A rover's wrist rolls on a hollow 25 mm shaft, and this gear turns it with 3 N m, 4 at peak. Measured from the front face of the rear bearing, the front bearing starts at 16 mm (both 25 x 37 x 7, and their inner rings need something to keep them apart), the shaft has a flat 11.5 mm from its axis between 8.5 and 14.5 mm, and a steel pinion of module 1 with 42 teeth runs from 1 to 9 mm on an axis 66 mm away. All of it sits in a closed case of 95 mm bore, at the far end of the arm where every gram counts; two a year.

A 66 mm centre distance at module 1 leaves 2 × 66 - 42 = 90 teeth. The tips are then 92 mm across, with 1.5 mm of air to the case all round.

Tooth load is small: 4 N m at 45 mm is 89 N. On a face of 6.5 mm that gives about 31 MPa at the root, so I take 6061-T6 and save the weight of steel. The teeth are hobbed on a turned blank.

I let the gear do the spacing too. It is 16 mm long, and its ends are turned down to 28.5 mm so that they touch only the inner rings. The teeth lie from 1.5 to 8 mm, inside the pinion's width. Beside them a 38 mm hub gives an M4 set screw 6.5 mm of thread. It sits at 11.5 mm, over the middle of the shaft's flat. The bore is 25.04, a sliding fit.

With a solid web between hub and teeth, the gear would weigh 115 g. Six 18 mm through holes on a 62 mm circle bring that down to 88 g: 6 × 254 mm² × 6.5 mm of aluminium is 27 g. They leave 3 mm beside the hub and over 3.5 mm under the tooth roots, plenty for 89 N.

The model, in CadQuery:

```python
"""Roll gear. Its axis is z, which runs forward; the front face of the rear bearing lies at z = 68."""

import math
import cadquery as cq

LEAD_IN = 0.4
SLIP = 0.04
BACKLASH = 0.1  # of the module, on each gear


def polar(r, angle):
    return r * math.cos(math.radians(angle)), r * math.sin(math.radians(angle))


def gear_outline(plane, module, teeth, addendum=1):
    """Involute teeth of 20 degrees, one of them centred on +x."""
    pitch_r, pressure = module * teeth / 2, math.radians(20)
    base, tip, root = pitch_r * math.cos(pressure), pitch_r + addendum * module, pitch_r - 1.25 * module

    def half_tooth(r):
        roll = math.acos(min(base / r, 1))
        return math.degrees((math.pi - 2 * BACKLASH) / 2 / teeth + math.tan(pressure) - pressure - math.tan(roll) + roll)

    flank = [root, (root + tip) / 2, tip]
    sketch = plane
    for k in range(teeth):
        angle = 360 * k / teeth
        rising, falling = ([polar(r, angle + side * half_tooth(r)) for r in flank] for side in (-1, 1))
        sketch = sketch.lineTo(*rising[0]) if k else sketch.moveTo(*rising[0])
        sketch = (
            sketch.threePointArc(rising[1], rising[2])
            .lineTo(*falling[2])
            .threePointArc(falling[1], falling[0])
        )
    return sketch.close()


CASE_WALL = 68
CASE_END = 84
ROLL_TEETH = 90
TEETH_START, TEETH_END = 69.5, 76
HUB_D, BOSS_D = 28.5, 38
ROLL_SET_SCREW = 79.5
ROLL_WINDOW_R, ROLL_WINDOW_D = 31, 18  # they lighten the web

teeth = gear_outline(cq.Workplane("XY", origin=(0, 0, TEETH_START)), 1, ROLL_TEETH).extrude(TEETH_END - TEETH_START)

hub = cq.Workplane("XY", origin=(0, 0, CASE_WALL)).circle(HUB_D / 2).extrude(CASE_END - CASE_WALL)

boss = (
    cq.Workplane("XY", origin=(0, 0, TEETH_END))
    .circle(BOSS_D / 2)
    .extrude(CASE_END - 1 - TEETH_END)
    .faces(">Z")
    .edges()
    .chamfer(LEAD_IN)
)

# the bore, with a lead-in at each mouth
body = (
    teeth.union(hub)
    .union(boss)
    .faces(">Z")
    .workplane(origin=(0, 0, CASE_END))
    .hole(25 + SLIP)
    .faces("<Z or >Z")
    .edges(cq.selectors.RadiusNthSelector(0))
    .chamfer(LEAD_IN)
)

set_screw = cq.Workplane("YZ", origin=(0, 0, ROLL_SET_SCREW)).circle(4 / 2).extrude(20)

windows = (
    cq.Workplane("XY", origin=(0, 0, TEETH_START))
    .polarArray(ROLL_WINDOW_R, 0, 360, 6)
    .circle(ROLL_WINDOW_D / 2)
    .extrude(TEETH_END - TEETH_START)
)

result = body.cut(set_screw).cut(windows)
```
